An inductive switch has to report when a swivelling column stands straight, and needs a support on the deck below. The deck is 32 mm thick, with a 9 mm hole 320 mm from the swivel axis. The switch is a block of 28 × 18 × 18 mm, fixed by two M3 screws 10 mm apart, and senses over 5 mm. Its target is a steel flag whose face passes 3 mm in front of it, from 182 to 210 mm above the deck. Corners of the swivelling table sweep a circle of 289 mm radius at that height. Expect cable tugs and knocks of about 50 N. Yearly need: ten.

The switch is 18 mm high and the flag covers 182 to 210 mm, so its underside can sit just above 182 mm. I set the post at 185 mm, which puts the whole switch in front of the flag.

A round bright bar of 18 mm, as wide as the switch, needs only facing and tapping. Its surface is 311 mm from the swivel axis, 22 mm outside the table's corners. A knock of 50 N at the top bends it by 50 × 185³ / (3 × 210,000 × 5,153) = 0.1 mm, against a gap of 3 mm and a range of 5 mm.

One M8 thread, 16 mm deep, takes a screw from under the deck, and a single screw lets the switch be turned square to the flag before tightening. Two M3 threads in the top, 10 mm apart and 6 mm deep, hold the switch. S235 is stiff enough and cuts easily.

The part in OpenSCAD (millimetres):

```openscad
// Switch post. Holds the switch that sees the steel flag while the column stands straight.

$fn = 96;

eps = 0.01;

SIDES = [-1, 1];

POST_D = 18;
POST_H = 185;
POST_THREAD = [8, 16];  // diameter, depth
SWITCH_HOLES = 5;
SWITCH_HOLE = [3, 6];   // diameter, depth

difference() {
    cylinder(d = POST_D, h = POST_H);

    translate([0, 0, -eps])
        cylinder(d = POST_THREAD[0], h = POST_THREAD[1] + eps);

    for (side = SIDES)
        translate([side * SWITCH_HOLES, 0, POST_H - SWITCH_HOLE[1]])
            cylinder(d = SWITCH_HOLE[0], h = SWITCH_HOLE[1] + eps);
}
```
